Three of these grip the bit in a hand drill's chuck, 120° apart, on any round shank from 0.5 to 8 mm.

Distances run back from the chuck's nose. Each slides on a hard cone of 20° half angle, 11 mm across at the nose face, with a bearing surface from 1.1 to 21.2 mm. The mouth is 11.8 mm wide and the chamber behind 26.4 mm. A flat disc backs the jaws: its face stands at 12 mm with the chuck shut and at 23 mm when wide open.

Between neighbouring jaws sits a coil spring, 3.2 mm across, 16 mm long when free and solid at about 5.6 mm. It must stay compressed when open and be fully shut in when closed.

Each jaw presses the shank with about 830 N. Greased, dusty. 60,000 a year.

The disc's 11 mm of travel moves each jaw out 4.0 mm (11 × tan 20°). I give the gripping edge a flat 0.2 mm off centre, so the set closes at 0.4 mm and opens to 8.4 mm.

At 60,000 a year I press the jaw along its length in steel powder, sinter, drill and harden it. Sintered steel is limited to about 40 HRC here, softer than a wrought jaw, and I accept some wear.

It is a 120° sector 17 mm long, so its tip stands 5 mm out of the nose when shut. The heel's radius is 9 mm, which stays inside the chamber when open. The last 2.4 mm is straight, a land for the upper punch. The long outer edges are rounded to 0.5 mm, as corners of the die.

Each flat side has a spring seat 3.4 mm wide and 3.6 mm deep. Two seats make 7.2 mm, so the spring never goes solid. A 1.5 mm bevel at the tip leads the bit in.

The part in FreeCAD (millimetres):

```python
"""Jaw. Z runs back from its own tip, which stands 5 mm in front of the chuck's nose when shut; X points out from the chuck's axis."""

from math import radians, tan

import FreeCAD as App
import Part
from FreeCAD import Vector

DRILL_POINT = radians(59)  # half the angle of a drill's point
CONE = 20
MOUTH_R = 5.5
TAPER = tan(radians(CONE))
JAW_L = 17
JAW_R = 9
JAW_LAND = 0.2
JAW_LEAD = 1.5
JAW_PROUD = 5
JAW_ROUND = 0.5  # the long edges, which are corners of the powder die
JAW_TIP_R = MOUTH_R - JAW_PROUD * TAPER
JAW = [(0, JAW_LEAD), (JAW_LEAD, 0), (JAW_TIP_R, 0), (JAW_R, (JAW_R - JAW_TIP_R) / TAPER), (JAW_R, JAW_L), (0, JAW_L)]
SEAT_D, SEAT_DEPTH, SEAT_X, SEAT_R = 3.4, 3.6, 12, 4.4  # the springs press where the cone backs the jaws
JAW_SEATS = [
    App.Placement(Vector(0, 0, 0), App.Rotation(Vector(0, 0, 1), 60 * side))
    * App.Placement(Vector(SEAT_R, 0, SEAT_X), App.Rotation(Vector(1, 0, 0), 90 * side))
    for side in (1, -1)
]


def revolved(points, angle):
    """A closed profile of (x, z) points, turned about Z from the XZ plane."""
    wire = Part.makePolygon([Vector(x, 0, z) for x, z in points + points[:1]])
    return Part.Face(wire).revolve(Vector(0, 0, 0), Vector(0, 0, 1), angle)


def drilled(diameter, depth):
    """A blind hole along +Z, with the drill's point beyond its depth."""
    return revolved(
        [(0, 0), (diameter / 2, 0), (diameter / 2, depth), (0, depth + diameter / 2 / tan(DRILL_POINT))],
        360,
    )


def jaw_blank():
    inside = Part.makeBox(JAW_R, 2 * JAW_R, JAW_L, Vector(JAW_LAND, -JAW_R, 0))
    blank = revolved(JAW, 120).rotated(Vector(0, 0, 0), Vector(0, 0, 1), -60).common(inside)
    long_edges = [
        e for e in blank.Edges if abs(e.CenterOfMass.y) > JAW_TIP_R and 0 < e.CenterOfMass.z < JAW_L - 1
    ]
    return blank.makeFillet(JAW_ROUND, long_edges)


jaw = jaw_blank()
for seat in JAW_SEATS:
    hole = drilled(SEAT_D, SEAT_DEPTH)
    hole.Placement = seat
    jaw = jaw.cut(hole)

result = jaw
Part.show(result)
```
